- Fills the opening in one sole of a baby's toy. It offers see-through colour and two opposite round shapes for fingertips.
- Datum: centre of the opening, on the sole's outer face; depths run inward.
- Opening: 40 × 55 mm, corners R13.5, in a 2 mm wall.
- Room behind it: 50 × 65, corners R18, shrinking to 64.1 at the two long sides.
- Two ribs of the foot, 1.3 thick and 22 apart about the middle, stand in that room on one long side. They reach 2.4 in from the side, and end 8.4 deep from the datum.
- A ledge behind the panel leaves 8.3 of depth behind the wall at the long sides; it is open over 45 × 59 in the middle. The wall leans 1° inward from the seam, so at those sides its inside lies 2.4 deep from the datum, and the ledge 10.65.
- The foot's two halves close on the panel from the sides, with their seam down the middle of the opening.
- Pushed, chewed and dropped; it must not splinter or come out.
- 100,000 a year.

Clear colour that survives biting and drops points to tinted polycarbonate, injection moulded.

The foot's halves can trap the panel, so it needs no fastener. A flange, 49.8 × 64 mm and 2 thick, fills the room behind the opening. A raised rim, 6 mm high and 42.8 × 57.8 outside, stands on it and overlaps the opening by 1.3 mm all round. Flange and rim together are 8 mm deep, which leaves about 0.3 mm of play before the ledge, or 0.2 where the flange lies between the ledge and the two ribs.

Inside the rim the walls lean 8° and run into the floor with a 1.5 mm radius, so a wet cloth reaches the corners.

The two shapes are caps of a ball, 21 mm across and 3.5 high, one raised and one hollow. Each keeps the floor's 2 mm thickness, since the back follows the same shape; that avoids sink marks, which would show in a clear piece. The raised one stays 2.5 mm below the rim.

The part in CadQuery (millimetres):

```python
"""Sole panel. A shallow tray with its floor on z = 0, which lies 8.5 mm inward of the sole's outer face; z points out through the opening."""

import math

import cadquery as cq

DRAFT = 1.0
BLEND = 1.5
SOLE_W, SOLE_H, SOLE_CORNER = 40, 55, 13.5
PLATE_W = 49.8
PLATE_H = 64
PLATE_T = 2
PLATE_CORNER = 17.9
LENS_D, LENS_H, LENS_Z, FENCE_H = 21, 3.5, 13.2, 6
RUNNER_W = 42.6


def block(plane, w, h, length, angle=DRAFT, corner=0):
    """A drafted block, w by h on the plane."""
    outline = cq.Sketch().rect(w, h)
    if corner:
        outline = outline.vertices().fillet(corner)
    return cq.Workplane(plane).placeSketch(outline).extrude(length, taper=angle)


def lens(way, inset):
    """The cap of the ball that makes the panel's convex (1) or concave (-1) lens, cut off at inset below the floor."""
    radius = (LENS_D ** 2 / 4 + LENS_H ** 2) / (2 * LENS_H)
    centre = -way * (radius - LENS_H)
    radius -= way * inset
    angle = math.acos(way * (-inset - centre) / radius)
    return (
        cq.Workplane("XZ", origin=(0, way * LENS_Z, 0))
        .moveTo(0, -inset)
        .lineTo(radius * math.sin(angle), -inset)
        .threePointArc(
            (radius * math.sin(angle / 2), centre + way * radius * math.cos(angle / 2)),
            (0, centre + way * radius),
        )
        .close()
        .revolve(360, (0, 0, 0), (0, 1, 0))
    )


floor_edges = cq.selectors.BoxSelector(
    (-SOLE_W / 2, -SOLE_H / 2, -0.01), (SOLE_W / 2, SOLE_H / 2, 0.01), boundingbox=True
)

panel = (
    block(cq.Plane.named("XY", (0, 0, -PLATE_T)), PLATE_W, PLATE_H, PLATE_T, 0, PLATE_CORNER)
    .union(block(cq.Plane.named("XY"), RUNNER_W + 0.2, SOLE_H + 2.8, FENCE_H, DRAFT, SOLE_CORNER + 1.4))
    .cut(block(cq.Plane((0, 0, FENCE_H), (1, 0, 0), (0, 0, -1)), SOLE_W, SOLE_H, FENCE_H, 8, SOLE_CORNER))
    .edges(floor_edges)
    .fillet(BLEND)
    .union(lens(1, 0))
    .union(lens(-1, PLATE_T))
    .cut(lens(1, PLATE_T))
    .cut(lens(-1, 0))
)

result = panel
```
